The swinging arm of a vehicle lift is a low tube, but its upper pivot ear sits high. This part ties the two together.

Datum: the pivot's axis and the tube's underside.
- Tube: 130 mm square, starting 75 mm out; its top is free from 145 to 910 mm.
- Web: 12 mm thick, upright along the middle of the tube's top from 75 to 145 mm out; its upper edge is cut to this part's underside and welded to it.
- Upright: stands at the tube's root and folds back over the pivot, with its top face 292 mm up.
- Carriage plate: underside 307 mm up; the arm swings beneath it.
- Pin: 39.6 mm.

The pad carries 16.7 kN up to 1,686 mm out. That pulls the upper ear away from the pin with about 110 kN. The arm is greasy, wet and often knocked. 2,400 a year.

The pull runs from a high pin down to a low tube, so a sloping tension strap follows it directly. I use 12 mm S355, 90 mm wide. It lies flat on the upright, slopes down at 20 degrees from 75 to 520 mm out, and lies on the tube to 690 mm for welding.

The weakest section is beside the 40 mm pin hole: 50 x 12 mm. If the strap took all 110 kN, that would be 183 MPa, and the upright's ear shares the load. On the slope it is about 108 MPa.

Over the pivot the strap's top is at 304 mm, which leaves 3 mm under the carriage plate. Both ends are rounded to the full width. The two bends have a 36 mm inside radius, three thicknesses. The strap is laser-cut and folded, its pin hole drilled, then welded and powder-coated.

The part in CadQuery (millimetres):

```python
"""Arm strap."""

import math

import cadquery as cq

UPPER_Z = 307
PIN_D = 40
ARM = 130
ARM_Z = 0
ARM_ROOT = 75
ARM_STRAP_T = 12
ARM_STRAP_W = 90
STRAP_LANDS = 520
STRAP_END = 690
ARM_TOP = ARM_Z + ARM
EAR_TOP = UPPER_Z - 3 - ARM_STRAP_T

w = ARM_STRAP_W / 2
r = 36  # inside radius of the bends
slope = math.atan2(EAR_TOP - ARM_TOP, STRAP_LANDS - ARM_ROOT)
shift = ARM_STRAP_T * math.tan(slope / 2)  # of the upper bend corners along x

# The section of the folded sheet
strap = (
    cq.Workplane("XZ")
    .polyline([
        (-w, EAR_TOP),
        (ARM_ROOT, EAR_TOP),
        (STRAP_LANDS, ARM_TOP),
        (STRAP_END, ARM_TOP),
        (STRAP_END, ARM_TOP + ARM_STRAP_T),
        (STRAP_LANDS + shift, ARM_TOP + ARM_STRAP_T),
        (ARM_ROOT + shift, EAR_TOP + ARM_STRAP_T),
        (-w, EAR_TOP + ARM_STRAP_T),
    ])
    .close()
    .extrude(w, both=True)
)
for x, z, radius in (
    (ARM_ROOT, EAR_TOP, r),
    (ARM_ROOT + shift, EAR_TOP + ARM_STRAP_T, r + ARM_STRAP_T),
    (STRAP_LANDS, ARM_TOP, r + ARM_STRAP_T),
    (STRAP_LANDS + shift, ARM_TOP + ARM_STRAP_T, r),
):
    strap = strap.edges(cq.selectors.NearestToPointSelector((x, 0, z))).fillet(radius)

# Round ends and the pin hole, seen from above
plan = (
    cq.Workplane("XY")
    .moveTo((STRAP_END - w) / 2, 0)
    .slot2D(STRAP_END + w, ARM_STRAP_W)
    .moveTo(0, 0)
    .circle(PIN_D / 2)
    .extrude(UPPER_Z)
)

result = strap.intersect(plan)
```
